The rear body shell of an indoor robot needs a firm hold at chest height.

- Two uprights stand at x ±75 from the middle line. Each is 30 mm wide, with a flat face and a slot for one M5 screw.
- The shell offers an M4 thread at x ±167, level with those screws and flush with the uprights' faces plus 4 mm. It may sit up to 0.7 mm off in any direction. Each M4 screw has a washer 12 x 1 under its head.
- The shell's inside is at x ±183. Beside each thread a tongue stands in from it to x ±178, and reaches forward past the uprights' faces.
- A visitor's push can load one shell screw with 100 N, toward the uprights or away.
- 100 a year; nobody sees the part.

Four screws in a row, and a 4 mm step between the uprights and the shell's threads: a flat bar of 4 mm fills that exactly. Aluminium 5052, laser cut, needs no further work.

Height is set by the pull on one end. 100 N at 92 mm from the upright's screw makes 9.2 N m. At that screw's hole a 30 mm bar has 24.5 mm left, so the stress is about 140 MPa. The sheet yields at about 190, so I wouldn't go lower.

The bar is 352 mm long, which leaves 9 mm beyond the shell screws and 2 mm to the shell's tongues, more than the shell's stray. All four holes are 5.5 mm. For the M5 screws that is normal clearance; for the M4 screws it gives 0.75 mm each way, enough for the shell's stray. Their washers are needed there: with the screw 0.75 mm off, a 7.6 mm head alone would bear on only 0.3 mm at one side. The ends are rounded by 5 mm.

The model, in CadQuery:

```python
"""Upper crossbar."""

import cadquery as cq

PLATE = 4
CLEAR = {3: 3.4, 4: 4.5, 5: 5.5, 6: 6.6, 8: 9}
COLUMN_X = 75
BAR_L = 352
BAR_H = 30
BLOCK_X = 167
BLOCK_HOLE = CLEAR[5]


def pair(x):
    return [(x / 2, 0), (-x / 2, 0)]


bar = (
    cq.Workplane("XY")
    .rect(BAR_L, BAR_H)
    .extrude(PLATE)
    .edges("|Z")
    .fillet(5)
    .faces(">Z")
    .workplane(origin=(0, 0, PLATE))
    .pushPoints(pair(2 * COLUMN_X))
    .hole(CLEAR[5])
    .faces(">Z")
    .workplane(origin=(0, 0, PLATE))
    .pushPoints(pair(2 * BLOCK_X))
    .hole(BLOCK_HOLE)
)

result = bar
```
